This bracket holds the lower end of the gas spring that lifts a centrifuge's lid. It stands on the chassis floor, close to the side of the housing.

Datum: z = 0 on the floor; x = 0 on the bracket's face that the spring's pivot is clamped to; y = 0 at the pivot.
- Pivot: parallel to x, at z = 74.4 mm. An M5 x 16 screw clamps an 11 mm long bush to the face. The spring's 10 mm thick eye turns on it, centred at x = -5.2 mm.
- Load: up to 315 N along the spring, which leans 28.6° from vertical in the y-z plane. That is 277 N down and 151 N along y. The spring is also the open lid's stop: 100 N pushing the lid's front edge back, 501 mm from the hinge, pulls on the spring, 72.7 mm from the hinge, with about 690 N. The spring then leans 27°, so that is 615 N up and 313 N along y.
- Floor: 5 mm plate with clearance holes at x = -19 mm, y = ±11 mm for M5 x 10 screws from below. There is no access for a nut.
- Room: x from -29 to +18 mm.
- Dry, indoors. We build 2,000 machines a year, with one bracket each.

One bend in 5 mm S235 plate makes the whole stand: a foot on the floor and a 40 mm wide upright beside the spring's eye. It is laser cut, bent and zinc plated.

The thickness comes from the threads. Both screw lengths leave 5 mm in the bracket, so 5 mm plate gives six turns of M5, tapped directly, and needs no nuts.

The foot points towards the spring and lies flat from x = -28 to -5 mm, where the bend starts to rise. The downward load at x = -5.2 mm lands only 0.2 mm inside that edge, so it is the two floor screws that keep the stand from tipping sideways.

The eye hangs 7.7 mm from the upright's mid-plane. At the pivot hole, where 25 x 5 mm of metal is left, 277 N x 7.7 mm bends it at about 20 MPa. Just above the foot the same moment gives 13 MPa, and the 151 N pull along y adds 151 x 69 / 1,333 = 8 MPa. S235 yields at 235 MPa. The pull of a lid pushed past open is harder on the foot: 615 N x 13.8 mm bends it at 68 MPa at the screws, where 30 x 5 mm of metal is left, and 313 N x 72 mm twists it at about 73 MPa. Together that is about 144 MPa, still below yield. The upright's top corners are cut off at 14 mm.

The model, in OpenSCAD:

```openscad
// Strut stand.

$fn = 96;

REAR = 250;
DECK = 275;
FOOT_H = 15;
CHASSIS_T = 5;
FLOOR = FOOT_H + CHASSIS_T;
LID_OPEN = 62;
LID_GAP = 14;
LID_Z = DECK + LID_GAP;
HINGE_Z = DECK + LID_GAP / 2;
PLATE_T = 5;
STRUT_L = 285;
STRUT_LEAN = 27;
LUG_Y = 169;
LUG_DROP = 18;
STAND_SCREWS = [[-19, -11], [-19, 11]];

// Heights of the strut's ends with the lid open
STRUT_TOP_Z = HINGE_Z + (REAR - LUG_Y) * sin(LID_OPEN)
            + (LID_Z - LUG_DROP - HINGE_Z) * cos(LID_OPEN);
STRUT_FOOT_Z = STRUT_TOP_Z - STRUT_L * cos(STRUT_LEAN);

high = STRUT_FOOT_Z - FLOOR;
top = high + 9;
foot_x = -28;
width = 40;
corner = 14;
eps = 0.01;

function arc(c, r, from, to, steps = 24) =
    [for (i = [0 : steps])
        let (a = from + (to - from) * i / steps)
        c + r * [cos(a), sin(a)]];

// Sheet bent square at an inside radius of t; the upright's outside is at x = t.
module folded(t, width) {
    bend = [-t, 2 * t];
    rotate([90, 0, 0])
        linear_extrude(width, center = true)
            polygon(concat(
                [[foot_x, 0]],
                arc(bend, 2 * t, -90, 0),
                [[t, top], [0, top]],
                arc(bend, t, 0, -90),
                [[foot_x, t]]
            ));
}

module holes(points, d, depth = 6) {
    for (p = points)
        translate(p)
            cylinder(d = d, h = 2 * depth, center = true);
}

module top_corner() {
    translate([-eps, 0, 0])
        rotate([90, 0, 90])
            linear_extrude(PLATE_T + 2 * eps)
                polygon([
                    [width / 2 - corner - eps, top + eps],
                    [width / 2 + eps, top - corner - eps],
                    [width / 2 + eps, top + eps]
                ]);
}

module stand() {
    difference() {
        folded(PLATE_T, width);
        top_corner();
        mirror([0, 1, 0]) top_corner();
        rotate([90, 0, 90]) holes([[0, high]], 5);
        holes(STAND_SCREWS, 5);
    }
}

stand();
```
